The sloping front part of the robot's hatch needs a seal against rain and splashed mud. The hatch rests on the hull's side plates, which leaves 2.7 mm between its underside and the ledges below.

Measure x down the slope from the hatch's fold, y from the middle. A ledge 15 mm wide runs along each side, its outer edge against the hull wall at y ±130. A cross ledge of the same width closes the front, ending at x 306.7. At the fold another seal takes over, so nothing crosses there. M5 screws pass through at x 60 and 220, y ±122.5. The hatch comes off whenever batteries are changed, and the seal has to come away with it undamaged. We need 25 a year.

The ledges run round three sides, so the gasket is one U-shaped frame, open toward the fold. Cut in one piece, it has no joints at the front corners, where water collects.

Closed-cell EPDM foam doesn't soak up water and stands weather. At 4 mm thick it is squeezed to 2.7 mm at the screws, about a third, which closes small unevenness. The strip is 13 mm wide on the 15 mm ledge and stays 1 mm off the hull walls and the front edge, so it can spread. Its side holes are 6 mm, so the M5 screws don't drag the foam round.

The front strip needs screws of its own to keep its squeeze. At about 40 kPa the foam pushes up with 0.04 × 13 × 258 = 134 N there, and the last side screws stand 79 mm behind it. The hatch is 2 mm aluminium sheet, 270 mm wide; even clamped right across at those screws, it would give 1.76 mm under 134 N. With the side screws alone, sheet and foam balance with the front edge about 0.75 mm up, which leaves the foam squeezed by 0.55 mm, a seventh, and by less in the middle.

So three M5 screws go into the cross ledge at x 299.2, y 0 and ±90. The foam pushes with 0.04 × 13 = 0.52 N/mm. Counting only 30 mm of the sheet's width (30 × 2³ / 12 = 20 mm⁴), it gives 5 × 0.52 × 90⁴ / (384 × 70,000 × 20) = 0.32 mm between two screws, which leaves 0.98 mm of squeeze, about a quarter. Two screws 140 mm apart would let it give nearly six times as much. The strip runs only 39 mm past the outer screws.

The side screws stand 160 mm apart, and the sheet gives between them too. Both side strips together push with 1.04 N/mm on its whole width (270 × 2³ / 12 = 180 mm⁴), which would bend it by 5 × 1.04 × 160⁴ / (384 × 70,000 × 180) = 0.70 mm. The foam eases as the sheet lifts, and they balance about 0.46 mm up. That leaves 0.84 mm of squeeze halfway, about a fifth. It still closes small unevenness, but it is the seal's weakest stretch: a leak there would call for one more screw on each side, at x 140.

A sleeve 8 mm across, 6 mm inside and 2.7 mm long round each front screw stops the hatch at the right height. The gasket has an 8 mm hole for each, with 2.5 mm of foam before and behind it. The hatch's designer is asked for three 6.5 mm holes, with the sleeves glued under them so that none is lost when the hatch comes off, and the cross ledge's designer for three M5 threads.

It is glued to the hatch and lifts off with it. At 25 a year it is laser-cut from sheet; a cutting die wouldn't pay.

The model, in CadQuery:

```python
"""Nose gasket."""

import cadquery as cq

HULL_HALF = 135
SIDE_T = 5
HULL_IN = HULL_HALF - SIDE_T
NOSE_L = 309
NOSE_SCREWS = (60, 220)
FRONT_SCREWS_Y, STOP_D = (-90, 0, 90), 8  # sleeves round the front screws stop the hatch
LEDGE_W = 15
GASKET_W = 13
GASKET_T = 4
SIDES = (1, -1)  # left, right

LEDGE_Y = HULL_IN - LEDGE_W / 2
NOSE_END = NOSE_L - 2.3


def on_ledges(xs):
    return [(x, s * LEDGE_Y) for s in SIDES for x in xs]


length = NOSE_END - 1
window = length - GASKET_W

outer, inner = LEDGE_Y + GASKET_W / 2, LEDGE_Y - GASKET_W / 2
gasket = (
    cq.Workplane("XY")
    .box(length, 2 * outer, GASKET_T, centered=(False, True, False))
    .cut(cq.Workplane("XY").box(window, 2 * inner, GASKET_T, centered=(False, True, False)))
    .faces(">Z")
    .workplane(origin=(0, 0, 0))
    .pushPoints(on_ledges(NOSE_SCREWS))
    .hole(6)
    .pushPoints([(NOSE_END - LEDGE_W / 2, y) for y in FRONT_SCREWS_Y])
    .hole(STOP_D)
)

result = gasket
```
